This part closes the rear of a power supply and lets 10.7 l/s of warm air out. Datum: the case's centre line, its underside and its rear plane; all in mm.

The space is 98 wide, from the floor's top at z 1 to the cover's underside at z 40. The floor turns up into the side walls with an inner radius of 1. Floor and cover end 10 ahead of the rear plane left of x = -2, and at the plane right of it. The circuit board ends 14.5 ahead.

These pass through to the rear:
- a board tab, x -20.7 to -3.3, z 5 to 6.6
- a plastic connector, x 1 to 40.5, z 6.6 to 18.6
- the two 12 V output bars, 3 thick, at x -21 and -33, z 15.6 to 35.6

They are already in place when the panel goes on from behind. M3 screws come down through the cover at x -11, 20.5 ahead, and up through the floor at x 10 and 38, 6 ahead. We build 60,000 a year.

Air decides most of this panel. It has 59 holes, 5 mm square at 6 mm pitch, which leaves 1 mm webs. With the free room round the bars, about 1570 mm² is open, so 10.7 l/s leaves at 6.8 m/s.

It is 1 mm galvanised steel from a progressive die, 97.6 mm wide, and stands 0.5 mm behind the board's edge. A flange at the top runs forward under the cover. One at the foot runs rearward on the right half only, where the floor continues. Both have drawn collars, which give the M3 screws 2 mm of thread.

The panel slides on over the contacts, so each opening has play: 0.4 mm round the connector, and 1 mm on each side of the bars, which must not touch the steel.

The model, in FreeCAD:

```python
"""Rear panel. y runs rearward, and the case's rear plane is at y = L; x and z start at the centre line and the underside."""

import FreeCAD as App
import Part
from FreeCAD import Vector

W, H, L = 102, 41, 570
T, R = 1, 1  # sheet, inner bend radius
STEP_X = -2
WALL_X = W / 2 - T
COLLAR_H = 1
BOARD_Z = 5
BOARD_T = 1.6
DECK = BOARD_Z + BOARD_T
EDGE_X = -12
EDGE_W = 17.4
BUS_X = (-21, -33)
HOUSING_H = 12
GUIDE_X = 5.5
GUIDE_D = 9
EARTH_X = 14.5
BLADE_PITCH = 10
SHROUD_X = (EARTH_X - 6, EARTH_X + 2 * BLADE_PITCH + 6)
PANEL_Y, PANEL_X, VENT, VENT_PITCH, VENT_Z = 556, WALL_X - T - 0.2, 5, 6, 4.5

PANEL_TOP_SEATS = [(-11, 549.5)]
PANEL_FLOOR_SEATS = [(x, 564) for x in (10, 38)]


def folded(section, centre, x, length):
    """A sheet with its section in y and z, extruded along x; diagonal steps are bends about the centre."""
    points = [Vector(x, *p) for p in section]
    centre = Vector(x, *centre)
    edges = []
    for a, b in zip(points, points[1:] + points[:1]):
        if abs(a.y - b.y) > 1e-6 and abs(a.z - b.z) > 1e-6:
            outward = (a + b) * 0.5 - centre
            outward.normalize()
            middle = centre + outward * (a - centre).Length
            edges.append(Part.Arc(a, middle, b).toShape())
        else:
            edges.append(Part.LineSegment(a, b).toShape())
    return Part.Face(Part.Wire(edges)).extrude(Vector(length, 0, 0))


def rectangle(x0, x1, z0, z1, radius=0):
    """A rectangular cutter through the upright sheet."""
    cutter = Part.makeBox(x1 - x0, T, z1 - z0, Vector(x0, PANEL_Y, z0))
    if not radius:
        return cutter
    corners = [e for e in cutter.Edges if abs(e.tangentAt(e.FirstParameter).y) > 0.99]
    return cutter.makeFillet(radius, corners)


def collars(sheet, seats, z, depth):
    """Drawn and tapped M3 collars in the sheet, from its outer face at z."""
    def cylinders(radius):
        return [
            Part.makeCylinder(radius, abs(depth), Vector(x, y, z), Vector(0, 0, depth))
            for x, y in seats
        ]

    return sheet.multiFuse(cylinders((3 + T) / 2)).cut(cylinders(3 / 2))


y, gap = PANEL_Y + T / 2, 0.4
across = [(i - 7.5) * VENT_PITCH for i in range(16)]
free = [x for x in across if x not in BUS_X]
rows = [across[1:4], across[:8], free[:6], free, free, free]

# upright sheet with the top flange
panel = folded(
    [
        (y - 12, H - T),
        (y - 12, H - 2 * T),
        (PANEL_Y - R, H - 2 * T),
        (PANEL_Y, H - 2 * T - R),
        (PANEL_Y, T),
        (PANEL_Y + T, T),
        (PANEL_Y + T, H - 2 * T - R),
        (PANEL_Y - R, H - T),
    ],
    (PANEL_Y - R, H - 2 * T - R),
    -PANEL_X,
    2 * PANEL_X,
)
panel = panel.cut(rectangle(STEP_X + 1, W / 2, 0, 2 * T + R + 0.5))
panel = panel.cut(rectangle(-W / 2, R - PANEL_X, 0, T + R))

# floor flange
flange = folded(
    [
        (L - 1, T),
        (PANEL_Y + T + R, T),
        (PANEL_Y, 2 * T + R),
        (PANEL_Y, 5),
        (PANEL_Y + T, 5),
        (PANEL_Y + T, 2 * T + R),
        (PANEL_Y + T + R, 2 * T),
        (L - 1, 2 * T),
    ],
    (PANEL_Y + T + R, 2 * T + R),
    STEP_X + 2,
    46,
)
panel = panel.fuse(flange).removeSplitter()

# connector openings
panel = panel.cut(
    rectangle(EDGE_X - EDGE_W / 2 - gap, EDGE_X + EDGE_W / 2 + gap, BOARD_Z - 1, DECK + gap, 0.5)
)
panel = panel.cut(
    rectangle(GUIDE_X - GUIDE_D / 2 - gap, SHROUD_X[1] + gap, DECK - gap, DECK + HOUSING_H + gap, 1)
)

# vents
vents = [(x, VENT_Z + 3.5 * VENT_PITCH, VENT + 3 * VENT_PITCH) for x in BUS_X]
vents += [(x, VENT_Z + j * VENT_PITCH, VENT) for j, row in enumerate(rows) for x in row]
panel = panel.cut(
    [rectangle(x - VENT / 2, x + VENT / 2, z - h / 2, z + h / 2, 0.5) for x, z, h in vents]
)

panel = collars(panel, PANEL_TOP_SEATS, H - T, -(T + COLLAR_H))
panel = collars(panel, PANEL_FLOOR_SEATS, T, T + COLLAR_H)

result = panel.removeSplitter()
Part.show(result)
```
